A lathe's drawbar pulls this part 12 mm rearward with 38 kN, and it shares the pull among three seesaws at 120°. Depths are from the chuck's face with the part forward: it slides in a 44 mm bore at 33.5 to 44 mm and a 50 mm bore at 99 to 110 mm, stops forward on a face at 44 mm and rearward on one at 99 mm, inside a 132 mm cavity where three 12 mm pins at radius 59 mm, midway between the seesaws, stop it turning. Each seesaw, 26 mm high and 16 mm thick from radius 30 mm, tilts 10.5° on an 11.97 mm radial pin at 60.5 mm and is levelled by a 14 mm sprung pusher behind it; the pin reaches from radius 17 to 63 mm, and an M6 set screw from the front at radius 57 mm locks it; an M20 bolt with a 30 mm head pulls, an M33 x 1.5 ring locks it, and 300 are made yearly.

The part slides, stops and carries pins, so I turn and mill it from 16MnCr5, case-harden it and grind the working faces.

Each seesaw pin needs support at both ends. A 58 mm hub holds the inner end, and a wing 32 mm wide, from radius 46.2 to 64 mm, holds the outer. Half of each pivot's 12.7 kN on 12 mm of hub bore gives 6,330 / (12 x 12) = 44 MPa.

A 128 mm disc joins the wings and meets the rear stop. It has 12.5 mm notches for the anti-turn pins. Behind each seesaw, lands sloped at 10.5° stop its tilt on flat faces, and a 9 mm deep pocket takes the pusher.

The stem has 0.04 mm of play and guides. The nose has 0.08 mm, to take up any offset between the two bores. Reliefs 3 mm wide let the grinding wheel run out at both shoulders. The bolt head seats 30 mm below the nose's front face, which leaves room for the ring above it.

The model, in FreeCAD:

```python
"""Plunger."""

import FreeCAD as App
import Part
from FreeCAD import Vector
from math import acos, cos, radians, sin, tan

PAIRS = [30 + 120 * i for i in range(3)]
PLAY = 0.04
RELIEF_W, RELIEF_DEPTH = 3, 0.4  # run-out for the grinding wheel
BODY_L = 115
SEAM_Z = -49
RIM_CHAMFER = 1
RECESS_DEPTH = 5
MOUNT_Z = RECESS_DEPTH - BODY_L
CAVITY_Z = -99
ROOF_Z = -44
STOP_PIN_AT = 59
STOP_NOTCH_W = 12.5
STROKE = 12
SEAT_H = 10
PIVOT_Z = SEAM_Z - SEAT_H / 2
BALL_DROP = 12.5
SEESAW_Z = PIVOT_Z - BALL_DROP + STROKE / 2
SEESAW_IN = 30
SEESAW_OUT = 46
SEESAW_H = 26
TILT = 10.5
STEM_D, HUB_D, NOSE_D, NOSE_Z, DISC_D, DISC_T = 50, 58, 44, -19, 128, 7
NOSE_PLAY = 0.08  # the stem guides; the nose also takes up the offset between the two bores
DISC_Z = CAVITY_Z + STROKE
WING_AT, WING_W, WING_Z, PAD_FILLET, ROOT_FILLET = SEESAW_OUT + 0.2, 32, -46, 7.2, 1
LAND_SPAN, LAND_Y = (26, WING_AT - ROOT_FILLET), 13.5
PAD_Z = SEESAW_Z - SEESAW_H / 2 / cos(radians(TILT)) - LAND_Y * tan(radians(TILT))
SEESAW_PIN_D = 12
LOCK_AT = 57
DRAW_CLEAR = 22
DRAW_CB = 31.4
DRAW_SEAT_Z = -49
RING_THREAD = 33
RING_THREAD_Z = -31
PUSHER_D = 14
PUSHER_POCKET = 9
PUSHER_AT = (SEESAW_IN + SEESAW_OUT) / 2

ORIGIN, X, Z = Vector(0, 0, 0), Vector(1, 0, 0), Vector(0, 0, 1)

STOP_ANGLES = [a + 60 for a in PAIRS]


def turned(outline):
    """Revolves an outline of (radius, z) about z."""
    points = [Vector(0, r, z) for r, z in outline]
    return Part.Face(Part.makePolygon(points + points[:1])).revolve(ORIGIN, Z, 360)


def undercut(radius, z, side):
    """The relief where a ground diameter meets its shoulder at z."""
    return [(radius, z + side * RELIEF_W), (radius - RELIEF_DEPTH, z + side * (RELIEF_W - 1)), (radius - RELIEF_DEPTH, z)]


def pad():
    """The pad along +x, with its fillets to the hub."""
    reach, y = HUB_D / 2 + PAD_FILLET, WING_W / 2 + PAD_FILLET
    sweep = acos(y / reach)
    x = reach * sin(sweep)
    left = [Vector(x - PAD_FILLET * sin(t), y - PAD_FILLET * cos(t), PAD_Z) for t in (sweep, sweep / 2, 0)]
    right = [Vector(p.x, -p.y, p.z) for p in left]
    sides = Part.makePolygon([left[2], Vector(DISC_D, WING_W / 2, PAD_Z), Vector(DISC_D, -WING_W / 2, PAD_Z), right[2]])
    outline = Part.Wire([
        Part.Arc(left[0], left[1], left[2]).toShape(),
        *sides.Edges,
        Part.Arc(right[2], right[1], right[0]).toShape(),
        Part.LineSegment(right[0], left[0]).toShape(),
    ])
    return Part.Face(outline).extrude(Vector(0, 0, DISC_Z + DISC_T - PAD_Z))


def wing():
    """The wing along +x, with the radius at its root."""
    y, start = -WING_W / 2, WING_AT - ROOT_FILLET
    foot = Vector(start, y, PAD_Z)
    middle = Vector(start + ROOT_FILLET * sin(radians(45)), y, PAD_Z + ROOT_FILLET * (1 - cos(radians(45))))
    top = Vector(WING_AT, y, PAD_Z + ROOT_FILLET)
    sides = Part.makePolygon([top, Vector(WING_AT, y, WING_Z), Vector(DISC_D, y, WING_Z), Vector(DISC_D, y, PAD_Z), foot])
    outline = Part.Wire([Part.Arc(foot, middle, top).toShape(), *sides.Edges])
    return Part.Face(outline).extrude(Vector(0, WING_W, 0))


nose, stem, disc, c = (NOSE_D - NOSE_PLAY) / 2, (STEM_D - PLAY) / 2, DISC_D / 2, RIM_CHAMFER
plunger = turned([(0, MOUNT_Z), (stem - c, MOUNT_Z), (stem, MOUNT_Z + 2 * c), *undercut(stem, DISC_Z, -1),
                  (disc - c, DISC_Z), (disc, DISC_Z + c), (disc, DISC_Z + DISC_T), (HUB_D / 2, DISC_Z + DISC_T), (HUB_D / 2, ROOF_Z),
                  *reversed(undercut(nose, ROOF_Z, 1)), (nose, NOSE_Z - c), (nose - c, NOSE_Z), (0, NOSE_Z)])

# pads, and wings that carry the seesaw pins; the cutter's radius at the pads' feet isn't drawn
arm = pad().fuse(wing()).removeSplitter()
rim = turned([(0, DISC_Z), (disc, DISC_Z), (disc, NOSE_Z), (0, NOSE_Z)])
plunger = plunger.multiFuse([arm.rotated(ORIGIN, Z, angle).common(rim) for angle in PAIRS])

plunger = plunger.cut(turned([
    (0, MOUNT_Z), (DRAW_CLEAR / 2, MOUNT_Z),
    (DRAW_CLEAR / 2, DRAW_SEAT_Z - c), (DRAW_CLEAR / 2 + c, DRAW_SEAT_Z),  # clears the fillet under the bolt's head
    (DRAW_CB / 2, DRAW_SEAT_Z), (DRAW_CB / 2, RING_THREAD_Z),
    (RING_THREAD / 2, RING_THREAD_Z), (RING_THREAD / 2, NOSE_Z), (0, NOSE_Z),
]))

pin = Part.makeCylinder(SEESAW_PIN_D / 2, disc + c, Vector(disc + c, 0, SEESAW_Z), Vector(-1, 0, 0))
# lands that stop the seesaw's tilt
land = Part.makeBox(LAND_SPAN[1] - LAND_SPAN[0], RELIEF_W, RELIEF_W)
land.rotate(ORIGIN, X, -TILT)
land.translate(Vector(LAND_SPAN[0], LAND_Y, PAD_Z))
opposite_land = land.rotated(Vector(sum(LAND_SPAN) / 2, 0, 0), Z, 180)
lock = Part.makeCylinder(3, WING_Z - SEESAW_Z, Vector(LOCK_AT, 0, SEESAW_Z))
pusher = Part.makeCylinder(PUSHER_D / 2, PUSHER_POCKET, Vector(PUSHER_AT, 0, PAD_Z - PUSHER_POCKET))
for angle in PAIRS:
    for tool in (pin, land, opposite_land, lock, pusher):
        plunger = plunger.cut(tool.rotated(ORIGIN, Z, angle))

notch = Part.makeCylinder(STOP_NOTCH_W / 2, DISC_T, Vector(STOP_PIN_AT, 0, DISC_Z)).fuse(
    Part.makeBox(2 * (disc - STOP_PIN_AT), STOP_NOTCH_W, DISC_T, Vector(STOP_PIN_AT, -STOP_NOTCH_W / 2, DISC_Z)))
for angle in STOP_ANGLES:
    plunger = plunger.cut(notch.rotated(ORIGIN, Z, angle))

result = plunger.removeSplitter()
Part.show(result)
```
